The rear frame of a bench's stand would fold sideways if its two posts were joined only near the floor. This member ties them higher up. The posts are 40 mm square steel tube, with facing sides 824.8 mm apart. Measured from the centre line of the existing low rail, the new member's centre line is 465 mm up, and the cabinet's floor begins at 525 mm. Each post has a bolt-access hole in its facing side, centred at 429 mm and closed by a plug with a 30 mm head. Someone pushing the bench end-on applies up to 200 N. The rest of this frame is welded, and it is used indoors. 400 a year.

A straight length of the posts' own 40 x 40 x 1.5 mm tube does this job. It is sawn square to 824.8 mm, so it drops between the posts and needs no brackets, and its faces lie flush with theirs for welding. The whole frame is powder coated afterwards.

At 465 mm, though, the tube's underside is only 1 mm above the heads of the posts' plugs, and a 2 mm fillet weld there would keep them from seating. So each end is welded across the top and down both sides, and the underside stays bare. While it is tacked, the tube rests on a peg in each post's access hole, whose 32 mm head keeps that 1 mm free.

If the rear frame alone resists the push, each corner takes roughly 200 x 465 / 4 = 23,250 N mm. The tube's section modulus is about 2,750 mm³, so the stress is 8.5 MPa. The two side welds alone, counted as 34 mm long with a 1.4 mm throat, have 2 x 1.4 x 34² / 6 = 540 mm³ and see 43 MPa, which is still low for mild steel. Stiffness and easy welding decide the section, not strength.

The bare edges under the tube may sit too tight against the posts to let hot air out, and it would then blow through the last of the seam. A 4 mm vent, 30 mm from one end, releases it. I put it in the underside, where it is out of sight and doesn't collect dust.

CAD program (OpenSCAD, mm):

```openscad
// High cross rail. x runs along it from one post's face; z points up from its own centre line.
// Its ends are welded on the top and both sides only: the posts' plugs sit 1 below its underside.

$fn = 96;

DOWN = [180, 0, 0];
TUBE = 40;
TUBE_WALL = 1.5;
TUBE_R = 3;
STAND_X = 473;
FRAME_GAP = 0.6;
UPRIGHT_X = STAND_X - TUBE - FRAME_GAP;

length = 2 * UPRIGHT_X - TUBE;
drilled = [[30, DOWN, 4]];  // x, turn, diameter
size = TUBE;
eps = 0.01;


module rounded_square(size, r) {
    offset(r = r)
        square(size - 2 * r, center = true);
}

// A round hole through the wall, centred on the wall's outer face.
module hole(d, reach = 8) {
    cylinder(d = d, h = 2 * reach, center = true);
}

// A length of tube along x, from x = 0, with its section in the yz plane.
module bar(size, length) {
    rotate([90, 0, 90])
        difference() {
            linear_extrude(length)
                rounded_square(size, TUBE_R);
            translate([0, 0, -eps])
                linear_extrude(length + 2 * eps)
                    rounded_square(size - 2 * TUBE_WALL, TUBE_R - TUBE_WALL);
        }
}


difference() {
    bar(size, length);
    for (h = drilled)
        translate([h[0], 0, 0])
            rotate(h[1])
                translate([0, 0, size / 2])
                    hole(h[2]);
}
```
